A hand-swung indexing table needs its turning plate, 200 a year for dry halls, to carry fixtures on a Ø35 H7 centring and on six M6 and two 5 H7 holes on Ø109 mm. From its top, a split bearing ring of Ø143 mm bore lies from 7 to 17 mm inside a fixed Ø156 mm ring, an M142×1 nut with an M3 lock screw sets it from above, a fixed Ø38 mm hub ends at 4, and the latch at 20.5 mm. Index pins (head Ø14 × 3 mm, M12×1, then a Ø11 mm shank bearing over 7.2 mm) go in from above on Ø109 mm for two, three, four or six stations, with an M4 signal screw beneath each on Ø136 mm; one pin takes blows of 560 Nm / 54.5 mm = 10.3 kN, centred 2.6 mm below the plate, and the plate 4 kN down, 6 kN sideways and 300 Nm tilting.

Twelve seats, 30° apart, serve two, three, four and six stations, as all four numbers divide twelve. The plate is turned and milled from 42CrMo4, 20 mm thick. Each seat has a counterbore 3.3 mm deep, which sinks the pin's head by 0.3 mm, then 8.5 mm of thread and 8.2 mm of Ø11 H7 guide. There a blow presses with 10,300 / (11 × 7.2) = 130 MPa on average. But it lands 6.7 mm below the middle of these 7.2 mm, and with no help from head and thread the guide's mouth would see 130 × (1 + 6 × 6.7 / 7.2) = 860 MPa. Quenched and tempered, as the plate's steel must be, 42CrMo4 yields at about 650 MPa, so the mouth may widen slightly under full blows. The guide still holds: once the load has spread, the lower 4.5 mm press one way and the upper 2.7 mm the other, with 10,300 / (11 × 1.8) = 520 MPa. The fixture's holes lie midway between seats.

A 3 mm shoulder bears the lower half of the bearing ring, which is pressed on by 0.04 mm. Under the upper half the diameter is 0.02 mm smaller than its bore, so the nut can move it. The bore clears the hub by 0.5 mm, and a lip 3.5 mm thick above the hub holds the centring. A hollow of Ø90 × 7 mm underneath takes out 0.28 kg. Grease from the lock screw's hole reaches the balls by a Ø2 mm drilling.

The model, in build123d:

```python
"""Plate. z = 0 is its underside and z = 20 its top, from which the brief counts down.

HEIGHT, HUB_TOP_Z, BALL_Z, PLATE_Z, RACE_Z and ADJUSTER_Z count from the underside of the table's housing, 42 mm lower.
"""

import math
from build123d import *

M3 = (3, 0.5)
M4 = (4, 0.7)
M6 = (6, 1)
RING_THREAD = (142, 1)
SEAT_THREAD = (12, 1)
EDGE = 0.5
SMALL_EDGE = 0.25
DRILL_POINT = 140
RACE_PRESS, RACE_PLAY = 0.04, 0.02  # the lower race is pressed on; the upper one follows the adjusting ring
REAM_STOCK, REAM_ROOM = 0.2, 1  # the pilot hole is so much narrower and deeper
GAP = 0.5  # labyrinth between fixed and turning parts
UNDER_FLUSH = 0.3  # heads and adjusting ring lie so far under the fixture's face
HEIGHT = 62
HUB_TOP_Z = 58
HUB_D = 38
PLATE_D, PLATE_EDGE, CENTRE_BORE_D = 140, 0.8, 35
INDEX_D = 109
SEATS = 12
SEAT_BORE_D = 14.5
FIXTURE_HOLES, FIXTURE_ANGLE, FIXTURE_DEPTH = 6, 45, 9
FIXTURE_DOWEL_D, FIXTURE_DOWEL_ANGLE = 5, 15
PLATE_H, SHOULDER_H, PILOT_D = 20, 3, 143
RELIEF_D, RELIEF_W = 140.4, 1.5
GREASE_HOLE_D, GREASE_WAY_D, GREASE_WAY_W = 2, 142, 1
HOLLOW_D, HOLLOW_DEPTH = 90, 7
SEAT_TAP_DEPTH = 8.5
PLATE_Z = HEIGHT - PLATE_H
BALL_CIRCLE_D = 154
BALL_Z = 50
LAND_GAP = 2
RACE_Z = PLATE_Z + SHOULDER_H
OUTER_BORE_D = BALL_CIRCLE_D + LAND_GAP
NOTCH_CIRCLE_D = 136
NOTCH_D = 8.2
NOTCH_DEPTH = 2
LOCK_ANGLE = -15
LOCK_HEAD_H = 1.8
LOCK_TAP_DEPTH = 5
ADJUSTER_Z = 2 * BALL_Z - RACE_Z
LOCK_SEAT_DEPTH, SPLIT_Z, PILOT_TOP_Z = LOCK_HEAD_H + UNDER_FLUSH, BALL_Z - PLATE_Z, ADJUSTER_Z - EDGE - PLATE_Z
PLATE_THREAD_TO = PLATE_H - NOTCH_DEPTH - GAP
LOCK_DRILL_DEPTH = PLATE_H - LOCK_SEAT_DEPTH - SPLIT_Z + GREASE_HOLE_D
PLATE_LIP_Z, SHOULDER_D = HUB_TOP_Z + GAP - PLATE_Z, OUTER_BORE_D - 2 * GAP
PLUG_HEAD_H = 3
PIN_D = 11
SIGNAL_CIRCLE_D = 136
SIGNAL_TAP_DEPTH = 7.5
SEAT_BORE_DEPTH = PLUG_HEAD_H + UNDER_FLUSH
ON_BASE = (Align.CENTER, Align.CENTER, Align.MIN)


def tan(angle):
    return math.tan(math.radians(angle))


def polar(radius, angle):
    return radius * math.cos(math.radians(angle)), radius * math.sin(math.radians(angle))


def from_below(z=0):
    """A face that looks down, for holes drilled upward."""
    return Location((0, 0, z), (180, 0, 0))


def half_section(*points):
    """The (radius, z) outline of a turned shape."""
    with BuildSketch(Plane.XZ) as section:
        with BuildLine():
            Polyline(*points, close=True)
        make_face()
    return section.sketch


def rims(shape, diameter, z):
    """The circular edges of that diameter at that height."""
    return [e for e in shape.edges().filter_by(GeomType.CIRCLE) if abs(2 * e.radius - diameter) < 1e-4 and abs(e.arc_center.Z - z) < 1e-4]


def core_d(thread):
    """The tap drill."""
    return round(thread[0] - thread[1], 1)


def pilot_d(d):
    """The stock drill that goes before a reamer."""
    return round(d - REAM_STOCK, 1)


def core_depth(thread, depth):
    """How deep the tap drill goes for a blind thread."""
    return depth + 3 * thread[1]


def plain_hole(d, depth, edge=SMALL_EDGE, lead_angle=45):
    """A hole with a chamfered mouth, at the current locations."""
    with BuildPart(mode=Mode.PRIVATE) as cutter:
        revolve(half_section((0, 0), (d / 2 + edge, 0), (d / 2, -edge / tan(lead_angle)), (d / 2, -depth), (0, -depth)), Axis.Z)
    add(cutter.part, mode=Mode.SUBTRACT)


def drilled_hole(d, depth):
    """A hole that ends in the drill's point, at the current locations."""
    with BuildPart(mode=Mode.PRIVATE) as cutter:
        revolve(half_section((0, 0), (d / 2, 0), (d / 2, -depth), (0, -depth - d / 2 / tan(DRILL_POINT / 2))), Axis.Z)
    add(cutter.part, mode=Mode.SUBTRACT)


def tapped_hole(thread, depth, drill_depth=None):
    """A chamfered thread with its tap drill, at the current locations."""
    plain_hole(thread[0], depth)
    drilled_hole(core_d(thread), drill_depth or core_depth(thread, depth))


def reamed_hole(d, depth, edge=SMALL_EDGE):
    """A chamfered blind H7 hole with its pilot, at the current locations."""
    plain_hole(d, depth, edge)
    drilled_hole(pilot_d(d), depth + REAM_ROOM)


def groove(root_d, outer_d, from_z, width, corner_r=0):
    """A groove round the outside, with square or rounded corners at its root."""
    with BuildSketch(Plane.XZ) as section:
        with Locations((root_d / 2, from_z)):
            Rectangle((outer_d - root_d) / 2, width, align=(Align.MIN, Align.MIN))
        if corner_r:
            fillet(section.vertices().group_by(Axis.X)[0], corner_r)
    revolve(section.sketch, Axis.Z, mode=Mode.SUBTRACT)


with BuildPart() as plate:
    # Shoulder and stepped pilot for the races, M142 x 1 for the adjusting ring, H7 centring bore
    Cylinder(SHOULDER_D / 2, SHOULDER_H, align=ON_BASE)
    Cylinder((PILOT_D + RACE_PRESS) / 2, SPLIT_Z, align=ON_BASE)
    Cylinder((PILOT_D - RACE_PLAY) / 2, PILOT_TOP_Z, align=ON_BASE)
    Cylinder(RING_THREAD[0] / 2, PLATE_THREAD_TO, align=ON_BASE)
    Cylinder(PLATE_D / 2, PLATE_H, align=ON_BASE)
    groove(RELIEF_D, SHOULDER_D, PILOT_TOP_Z, RELIEF_W)
    Hole(CENTRE_BORE_D / 2)
    with Locations(from_below()):
        CounterBoreHole(HUB_D / 2 + GAP, HOLLOW_D / 2, HOLLOW_DEPTH, PLATE_LIP_Z)
    chamfer(rims(plate, PLATE_D, PLATE_H), PLATE_EDGE)
    chamfer(rims(plate, CENTRE_BORE_D, PLATE_H) + rims(plate, SHOULDER_D, 0) + rims(plate, HOLLOW_D, 0), EDGE)
    chamfer(rims(plate, RING_THREAD[0], PLATE_THREAD_TO), EDGE)
    chamfer(rims(plate, PILOT_D - RACE_PLAY, PILOT_TOP_Z), SMALL_EDGE)

    # Seats for pins or plugs: counterbore, M12 x 1, H7 guide
    with Locations((0, 0, PLATE_H)):
        with PolarLocations(INDEX_D / 2, SEATS):
            plain_hole(SEAT_BORE_D, SEAT_BORE_DEPTH)
            Hole(PIN_D / 2)
            with Locations((0, 0, -SEAT_BORE_DEPTH)):
                Hole(SEAT_THREAD[0] / 2, SEAT_TAP_DEPTH)

        # Threads and H7 dowel holes for the fixture
        with PolarLocations(INDEX_D / 2, FIXTURE_HOLES, FIXTURE_ANGLE):
            tapped_hole(M6, FIXTURE_DEPTH)
        with PolarLocations(INDEX_D / 2, 2, FIXTURE_DOWEL_ANGLE):
            reamed_hole(FIXTURE_DOWEL_D, FIXTURE_DEPTH)

        # Seat of the lock screw
        with Locations(polar(NOTCH_CIRCLE_D / 2, LOCK_ANGLE)):
            Hole(NOTCH_D / 2, LOCK_SEAT_DEPTH)
            with Locations((0, 0, -LOCK_SEAT_DEPTH)):
                tapped_hole(M3, LOCK_TAP_DEPTH, LOCK_DRILL_DEPTH)

    # Grease goes in at the lock screw's hole, round the pilot, and between the two races to the balls
    groove(GREASE_WAY_D, SHOULDER_D, SPLIT_Z - GREASE_WAY_W / 2, GREASE_WAY_W)
    with Locations(Plane((*polar(NOTCH_CIRCLE_D / 2, LOCK_ANGLE), SPLIT_Z), z_dir=(*polar(1, LOCK_ANGLE), 0))):
        Cylinder(GREASE_HOLE_D / 2, (SHOULDER_D - NOTCH_CIRCLE_D) / 2, align=ON_BASE, mode=Mode.SUBTRACT)

    # A thread for a signal screw beside each seat
    with Locations(from_below()), PolarLocations(SIGNAL_CIRCLE_D / 2, SEATS):
        tapped_hole(M4, SIGNAL_TAP_DEPTH)

result = plate.part
```
